This part closes the front of a small servo motor, fixes it to the machine and carries the front bearing; 30,000 are needed a year. From the mounting face (z = 0, rear positive, seen from the rear) it fits a 30 H7 hole and two M4 screws on a 46 mm circle at 45° and 225°, within a 40 mm square, while a 9.6 mm shaft ring turns inside it and the 8 × 19 × 6 mm bearing ends at z = 5.15 under a 30.4 mm retaining plate with three M2 screws at 12.25 mm radius. The stator begins at z = 5 with a 35 mm bore 3 mm deep, a 33.5 × 1 mm O-ring, a 2 mm dowel at x 11.7, y −17.4 and two M3 tie screws at 135° and 315° on the 46 mm circle, and the bearing brings 119 N across and up to 90 N forward or 40 N rearward.

At 30,000 a year the body is die cast in A380, with stock where it must fit: bearing seat, pilot, spigot, mounting face and rear face are turned. The rear face sets how far the bearing stands out: 0.15 mm, of which the bearing's width tolerance can take 0.12 mm.

The plate is 5 mm thick and the pilot stands 2.5 mm proud. The bearing seat runs down into the pilot, which saves length and leaves a 1.65 mm shoulder. A forward pull of 90 N shears that shoulder at under 1 MPa. The seat is 5.85 mm deep for a 6 mm bearing, so the retaining plate clamps the outer ring by 0.15 mm. A relief of 15.5 mm diameter keeps the inner ring off the floor.

The front hole is 10.3 mm, 0.35 mm clear of the shaft ring all round. A 34.97 mm spigot, 2.9 mm long, centres the stator and carries the O-ring in a 1.4 mm groove. The tie screws thread straight into the flange, so no nuts stand on the mounting face.

The part in CadQuery (millimetres):

```python
"""Flange."""

import cadquery as cq

FRAME = 40
CORNER_R = 3
BOLT_R = 23  # mounting face of the 40 mm servo frame: pilot 30 h7, two M4 screws on a circle of 46
MOUNT_D, MOUNT_ANGLE = 4.5, 45
TIE_D = 3
TIE_ANGLE = 135
DOWEL_D = 2
DOWEL_IN = 2.5
DOWEL = (11.7, -17.4)
LEAD_IN = 0.3
FLANGE_T, FLANGE_DRAFT, FLANGE_CHAMFER, TIE_SINK = 5, 1.5, 0.3, 3.5
PILOT_D, PILOT_H, SHAFT_GAP_D = 30, 2.5, 10.3
BORE_D = 35
SPIGOT_D = 34.97
SPIGOT_ID = 31
SPIGOT_L = 2.9
GROOVE_D, GROOVE_W, GROOVE_AT = 33.45, 1.4, 0.7  # O-ring groove in the spigot
FRONT_BEARING = dict(bore=8, outside=19, width=6, race=11.5)  # 698
KEEPER_NIP = 0.15  # the outer ring stands out of its seat by more than its width's tolerance, so the keeper always clamps it
COLLAR_AT = FLANGE_T + KEEPER_NIP
FRONT_BEARING_AT = COLLAR_AT - FRONT_BEARING["width"]
RACE_RELIEF_D, RACE_RELIEF = 15.5, 0.3
KEEPER_R = 12.25
KEEPER_THREAD = 4.7


def ring(outside, inside, z=0):
    return cq.Workplane("XY", origin=(0, 0, z)).circle(outside / 2).circle(inside / 2)


def half_section(profile):
    """The face that a turned piece is revolved from: (diameter, z) all round."""
    return cq.Workplane("XZ").polyline([(d / 2, z) for d, z in profile]).close()


def bearing_seat():
    """The flange's bore, from the front: shaft gap, relief for the inner ring, seat, lead-in."""
    seat, floor = FRONT_BEARING["outside"], FRONT_BEARING_AT
    return [(SHAFT_GAP_D, -PILOT_H), (SHAFT_GAP_D, floor - RACE_RELIEF), (RACE_RELIEF_D, floor - RACE_RELIEF), (RACE_RELIEF_D, floor),
            (seat, floor), (seat, FLANGE_T - LEAD_IN), (seat + 2 * LEAD_IN, FLANGE_T)]


pilot = cq.Workplane("XY").circle(PILOT_D / 2).extrude(-PILOT_H).faces("<Z").edges().chamfer(0.2)

spigot = (
    ring(SPIGOT_D, SPIGOT_ID, FLANGE_T)
    .extrude(SPIGOT_L)
    .faces(">Z")
    .edges(cq.selectors.RadiusNthSelector(-1))
    .chamfer(LEAD_IN)
    .cut(ring(BORE_D, GROOVE_D, FLANGE_T + GROOVE_AT).extrude(GROOVE_W))
)

bore = half_section([(0, -PILOT_H), *bearing_seat(), (0, FLANGE_T)]).revolve(360, (0, 0, 0), (0, 1, 0))

flange = (
    cq.Workplane("XY")
    .placeSketch(cq.Sketch().rect(FRAME, FRAME).vertices().fillet(CORNER_R))
    .extrude(FLANGE_T, taper=FLANGE_DRAFT)
    .faces("<Z")
    .edges()
    .chamfer(FLANGE_CHAMFER)
    .union(pilot)
    .union(spigot)
    .cut(bore)
)

front = cq.Workplane("XY", origin=(0, 0, FLANGE_T))
back = cq.Workplane("XY").workplane(invert=True)

flange = flange.copyWorkplane(front).polarArray(BOLT_R, MOUNT_ANGLE, 360, 2).hole(MOUNT_D)
flange = flange.copyWorkplane(front).polarArray(KEEPER_R, 90, 360, 3).circle(1).cutBlind(-KEEPER_THREAD)
flange = flange.copyWorkplane(front).pushPoints([DOWEL]).circle(DOWEL_D / 2).cutBlind(-DOWEL_IN)
flange = flange.copyWorkplane(back).polarArray(BOLT_R, -TIE_ANGLE, 360, 2).cskHole(TIE_D, TIE_SINK, 90)

result = flange
```
